Trigger pulses of 0.5 A have to get from an AWG24 lead into a small coil spring that feeds a thyristor gate. Design the connecting piece.

Datum: the spring axis, in mm. The spring, 3 across, pushes up against the piece with 2.4 N. Round it stands an insulating cup with a 3.4 bore and a 5.2 outside; the piece rests on its rim. A cap with a 5.4 bore and a 7.2 outside holds it down, and has one slot, 1.8 wide, toward +x.

The lead is soldered on outside the cap, before the unit is fitted. It then runs along +x in a channel 3 wide, centred on the axis. Soldering must not heat the cap more than necessary.

It works at 120 °C in silicone gel. Yearly quantity 20,000.

The piece is a flat conductor with a solder joint, so it is stamped from 0.3 mm brass C260 and tinned.

A round pad, 4.4 mm across, covers the spring and rests on the cup's rim by 0.5 mm all round. It fits inside the cap's bore with 0.5 mm to spare.

The tail is 1.4 mm wide, 0.2 mm clear of the slot on each side. Its 0.42 mm² carries 0.5 A at 1.2 A/mm².

The solder eye is centred 5.5 mm out. It is 2.2 mm across, so its near edge is 0.8 mm beyond the cap, and the narrow tail slows the heat on its way in. It has 0.4 mm each side in the channel. A 1 mm hole takes the stripped AWG24 strands and leaves a 0.6 mm rim. Small radii blend the tail into pad and eye.

The model, in build123d:

```python
"""Contact lug."""

from build123d import *

LUG_T, LUG_D, LUG_TAIL, LUG_REACH, EYE_D, EYE_HOLE = 0.3, 4.4, 1.4, 5.5, 2.2, 1
FROM_X = (Align.MIN, Align.CENTER)


def lug_plan():
    with BuildSketch() as plan:
        Circle(LUG_D / 2)
        Rectangle(LUG_REACH, LUG_TAIL, align=FROM_X)
        with Locations((LUG_REACH, 0)):
            Circle(EYE_D / 2)
        fillet(plan.vertices().filter_by_position(Axis.X, 0, LUG_REACH), LUG_T)
    return plan.sketch


with BuildPart() as lug:
    extrude(lug_plan(), LUG_T)
    with Locations((LUG_REACH, 0)):
        Hole(EYE_HOLE / 2)

result = lug.part
```
